This frame carries the fine mesh that closes the top of a pool cleaner's dirt chamber. The owner lifts it out, rinses it and puts it back.

Datum: the mesh plane is z = 0, and x and y start at the chamber's centre.
- Mesh: woven polyester, 0.3 mm thick, 170 × 226 mm.
- Seal: a rubber ring that must stay on the frame during rinsing. Its inward groove is 1.3 mm high, centred on z = 0, and 172 × 228 mm at its bottom with 9 mm corners. The ring's inner edge measures 168.2 × 224.2 mm.
- Below: ribs with seats at z = −6, reaching inward to 161 × 217 mm.
- Above: posts 4 mm in diameter end at z = 5.5, at x = ±27.2 and y = 0 and ±54.8. Rim ribs end at the same height. The ceiling is at z = 16.

A clogged mesh is pushed upward by 0.07 bar. The water is chlorinated. Yearly quantity: 30,000.

The clogged mesh sets the load: 0.007 MPa over 163 × 219 mm is 250 N upward. No slim bar carries that across the whole frame, so I put the crossings of the bars under the posts. Two bars run lengthwise and three across, each 2.4 mm wide and 5 mm high. Between posts 54 mm apart a bar sees about 7 MPa. The posts stand 0.5 mm clear until the suction comes.

The frame is polypropylene, which stands chlorine and rough handling. It is injection moulded over the cut mesh, so the edge needs no glue and has no gap for sand. The mould must allow for the shrinkage, which leaves the mesh a little slack.

The outer wall is 2.5 mm thick and reaches down to the seats at −6 mm. A tongue 1.6 mm thick goes into the seal's 1.3 mm groove, so the rubber pinches it and stays on. A grip 40 mm long rises to 13 mm, 3 mm under the ceiling.

The part in FreeCAD (millimetres):

```python
"""Filter frame. z = 0 is the underside of the mesh, whose edge is moulded in."""

import math

import FreeCAD as App
import Part
from FreeCAD import Vector

DRAFT = 1
CHAMBER = (184, 240, 15)
MESH_T = 0.3
FILTER_CELLS = (3, 4)
FILTER_WALL, FILTER_Z, FILTER_TONGUE, FILTER_BAR = (-10.5, -8), (-6, 5), (-6, 0.8), 2.4  # from the chamber's outside, and from the mesh


def oblong(width, length, radius, at=(0, 0), grow=0.0, z=0.0):
    x, y, r = width / 2 + grow, length / 2 + grow, radius + grow
    corners = [(x - r, y - r, 0), (r - x, y - r, 90), (r - x, r - y, 180), (x - r, r - y, 270)]
    arcs = []
    for cx, cy, start in corners:
        angles = [math.radians(start + turn) for turn in (0, 45, 90)]
        arcs.append([Vector(at[0] + cx + r * math.cos(a), at[1] + cy + r * math.sin(a), z) for a in angles])
    edges = []
    for k, arc in enumerate(arcs):
        edges.append(Part.Arc(*arc).toShape())
        edges.append(Part.LineSegment(arc[2], arcs[(k + 1) % 4][0]).toShape())
    return Part.Face(Part.Wire(edges))


def drafted(width, length, radius, wide, narrow, at=(0, 0), grow=0.0, draft=DRAFT):
    """The oblong at height wide, extruded to height narrow and shrinking by the draft on its way."""
    shrink = abs(narrow - wide) * math.tan(math.radians(draft))
    sections = [oblong(width, length, radius, at, grow, wide).OuterWire,
                oblong(width, length, radius, at, grow - shrink, narrow).OuterWire]
    return Part.makeLoft(sections, True, True)


def make_filter_mesh():
    return oblong(*CHAMBER, grow=FILTER_TONGUE[0] - 1).extrude(Vector(0, 0, MESH_T))


def filter_bars():
    """x of the bars along the filter, and y of those across it."""
    return [[(size + 2 * FILTER_WALL[0]) * (k / cells - 0.5) for k in range(1, cells)] for size, cells in zip(CHAMBER, FILTER_CELLS)]


(inner, outer), high, (tongue, thick), (xs, ys) = FILTER_WALL, FILTER_Z[1], FILTER_TONGUE, filter_bars()
width, length = (size + inner + outer for size in CHAMBER[:2])

parts = []
for end in FILTER_Z:
    parts.append(drafted(*CHAMBER, 0, end, grow=outer).cut(drafted(*CHAMBER, end, 0, grow=inner + 0.1)))
rise = Vector(0, 0, 2 * thick)
parts.append(oblong(*CHAMBER, grow=tongue, z=-thick).extrude(rise).cut(oblong(*CHAMBER, grow=outer - 1, z=-thick).extrude(rise)))
parts += [drafted(FILTER_BAR, length, 0.5, 0, high, at=(x, 0)) for x in xs]
parts += [drafted(width, FILTER_BAR, 0.5, 0, high, at=(0, y)) for y in ys]
parts.append(drafted(40, 2, 0.8, high - 1, high + 8, at=(0, ys[-1])))  # finger grip

frame = parts[0].multiFuse(parts[1:]).removeSplitter()
frame = frame.cut(make_filter_mesh()).removeSplitter()

result = frame
Part.show(result)
```
